Stiffen the lift carriage between its two hinge lugs. The carriage is an upright steel plate, 25 mm thick here; the lugs stand out from its front, with 470 mm clear between them. The loaded arm turns on a vertical pin in the lugs, 150 mm in front of the plate, and bears down on the lower lug with 15 kN.

Guide blocks sit behind the plate on two vertical lines, 130 mm either side of the pin's plane. Your pieces go on those lines. M10 cap screws with 16 mm heads stand 30 mm to each side of each line and must stay reachable. The swing drive's bracket is welded to the outer face of one of your pieces, from 5 to 165 mm above the lower lug; the front of its web stands 60 mm from the plate, and the web has holes for the two screws behind it. The arm's round root sweeps a radius of 114 mm about the pin, and its straight edges run on from there, 114 mm either side of its middle line. It swings 60° each way; at full swing a corner of the arm comes within 129 mm of the plate, about 200 mm out from the pin's plane. Quantity: 120 a year, two per machine.

A plain strip on edge does this: 470 mm long, 60 deep and 12 thick, laser-cut from S235 and welded to the plate and to both lugs. It ties the lugs together, so the lower one cannot droop alone. Even if the two ribs alone carried the whole 15 kN, which hangs 120 mm in front of their middle, the pull would give 15 000 / (2 × 60 × 12) = 10 MPa and the bending 15 000 × 120 / (2 × 12 × 60² / 6) = 125 MPa, together 135 MPa against the steel's 235. The plate shares this load; the ribs are there for stiffness. What the swing drive's bracket adds to its one rib is not in this sum.

At 12 mm thick, the rib leaves 16 mm between its face and the screw heads, enough for a key. At 60 mm deep its front corner is still 153 mm from the pin's axis, 39 mm clear of the arm's root. The arm's straight edge comes nearer at full swing, and still leaves 26 mm. The ends are square, since the lugs are.

CAD program (FreeCAD, mm):

```python
"""Carriage rib, drawn lying flat: x runs out from the plate, y is the height above the floor, z the thickness."""

import FreeCAD as App
import Part
from FreeCAD import Vector

LUG_T, LUG_LOW, LUG_HIGH = 25, 1595, 2090
RIB_T, RIB_W = 12, 60


def make_carriage_rib():
    y0 = LUG_LOW + LUG_T
    return Part.makeBox(RIB_W, LUG_HIGH - y0, RIB_T, Vector(0, y0, 0))


result = make_carriage_rib()
Part.show(result)
```
